- Takes up the play between a shower handle and its stem, so that the handle doesn't rattle or slide off before its screw is tight.
- Sits in a recess in one face of the 10 mm square plastic stem. Heights count from 0.4 mm above the recess's lower end.
- Recess: 1.6 mm deep, 15.3 mm long, open at both sides.
- A lug in the recess is 4.4 mm wide and runs from 4 to 12.5 mm. Barbs at its two ends overhang 0.35 mm, with undersides 1.1 mm above the recess's floor.
- The handle's square socket slides over from the top.
- It must go on by hand, without tools or glue.
- Load: light grip only; the stem itself carries the torque.
- Needed: 50,000 yearly.

A flat strip with a window does the holding. It is 1 mm thick, so it slips under the barbs with 0.1 mm to spare. The window, 4.5 x 8.54 mm, fits round the lug. One end bar hooks under a barb, and the other is pressed over the opposite barb.

The strip is 14.5 mm long, which leaves 0.4 mm at each end of the recess. The upper bar is 1.98 mm high and passes through the 2.05 mm between barb and recess end.

Grip comes from three rounded ribs across the foot, 1.2 mm apart. They stand 0.7 mm off the strip, which puts their crests 0.1 mm proud of the stem's face. The socket has to press them in as it slides down.

Acetal suits both jobs, since it springs over the barb and slides without scuffing. The foot is 7.4 mm wide and the upper part 8.2 mm. The piece is moulded with the window formed by the core.

The part in CadQuery (millimetres):

```python
"""Stem clip. Its back lies on y = 0."""

import cadquery as cq

CLIP_W, CLIP_FOOT_W, CLIP_WAIST_Z, CLIP_TOP, RIB_PITCH = 8.2, 7.4, 101, 109.5, 1.2
LUG_W = 4.4
LUG_Z = 99
LUG_TOP = 107.5
CLIP_Z = 95
CLIP_T = 1

clip = (
    cq.Workplane("XZ")
    .polyline([
        (-CLIP_FOOT_W / 2, 0),
        (CLIP_FOOT_W / 2, 0),
        (CLIP_FOOT_W / 2, CLIP_WAIST_Z - CLIP_Z),
        (CLIP_W / 2, CLIP_WAIST_Z - CLIP_Z),
        (CLIP_W / 2, CLIP_TOP - CLIP_Z),
        (-CLIP_W / 2, CLIP_TOP - CLIP_Z),
        (-CLIP_W / 2, CLIP_WAIST_Z - CLIP_Z),
        (-CLIP_FOOT_W / 2, CLIP_WAIST_Z - CLIP_Z),
    ])
    .close()
    .moveTo(0, LUG_Z - CLIP_Z - 0.02)
    .rect(LUG_W + 0.1, LUG_TOP - LUG_Z + 0.04, centered=(True, False))
    .extrude(CLIP_T)
)

# ribs that grip the handle's socket
ribs = (
    cq.Workplane("YZ")
    .pushPoints([(-CLIP_T, 0.7 + RIB_PITCH * k) for k in range(3)])
    .ellipse(0.7, 0.5)
    .extrude(CLIP_FOOT_W / 2, both=True)
)

result = clip.union(ribs)
```
